The lower end of a removable head cover must be held to the head's two side walls without a visible bracket. Design the piece that sits inside the cover at each side.

Datum is the corner between the cover's inner face and its side edge. The cover is 2 mm steel. The side wall begins 0.8 mm outside that edge, is 2 mm thick, and has a 7.5 mm hole whose centre lies 16 mm ahead of datum. An M4 x 6 cap screw is put in through this hole from outside. Its head, 7 mm across and 4 mm high, stays in the hole as a peg, so the thread must be in this piece, flush with the cover's edge.

Expect a 50 N pull on the cover, rearward. We make 300 a year; each is painted with the cover.

One face has to lie on the cover and the other beside the wall, so a small angle is the natural form: 2 mm DC01, laser-cut, with one bend, and spot-welded to the cover.

Both legs are 24 mm long and 26 mm high. Past the bend, each has 20 mm of flat, which gives the welding tips room on one leg and the nut room on the other.

Two millimetres of sheet is too thin for a good M4 thread. The second leg therefore has a 5.4 mm hole for a self-clinching nut, 16 mm from the corner. The nut's 7.9 mm body keeps about 4 mm to the leg's end.

A 50 N pull at the peg acts about 12 mm from the weld. That is 0.6 N m on 26 x 2² / 6 = 17 mm³, or 35 MPa.

The part in OpenSCAD (millimetres):

```openscad
// Cover angle.

$fn = 96;

CLINCH_4_HOLE = 5.4;  // hole for an M4 self-clinching nut
SHEET = 2;  // thickness, and inside radius of the bend
COVER_ANGLE = [24, 26];  // leg, height
COVER_ANGLE_HOLE = 16;

leg = COVER_ANGLE[0];
height = COVER_ANGLE[1];


// Points of a quarter circle, from angle a to angle b.
function arc(centre, radius, a, b, steps = $fn / 4) =
    [for (i = [0:steps])
        let (t = a + (b - a) * i / steps)
        centre + radius * [cos(t), sin(t)]];


// Section of a sheet that is folded at the origin, with that inside radius.
module folded(leg, thickness, radius) {
    bend = radius + thickness;
    centre = [-bend, bend];
    polygon(concat(
        [[-leg, 0]],
        arc(centre, bend, -90, 0),
        [[0, leg], [-thickness, leg]],
        arc(centre, radius, 0, -90),
        [[-leg, thickness]]
    ));
}


difference() {
    linear_extrude(height, center = true)
        folded(leg, SHEET, SHEET);
    translate([0, COVER_ANGLE_HOLE, 0])
        rotate([0, 90, 0])
            cylinder(d = CLINCH_4_HOLE, h = 3 * SHEET, center = true);
}
```
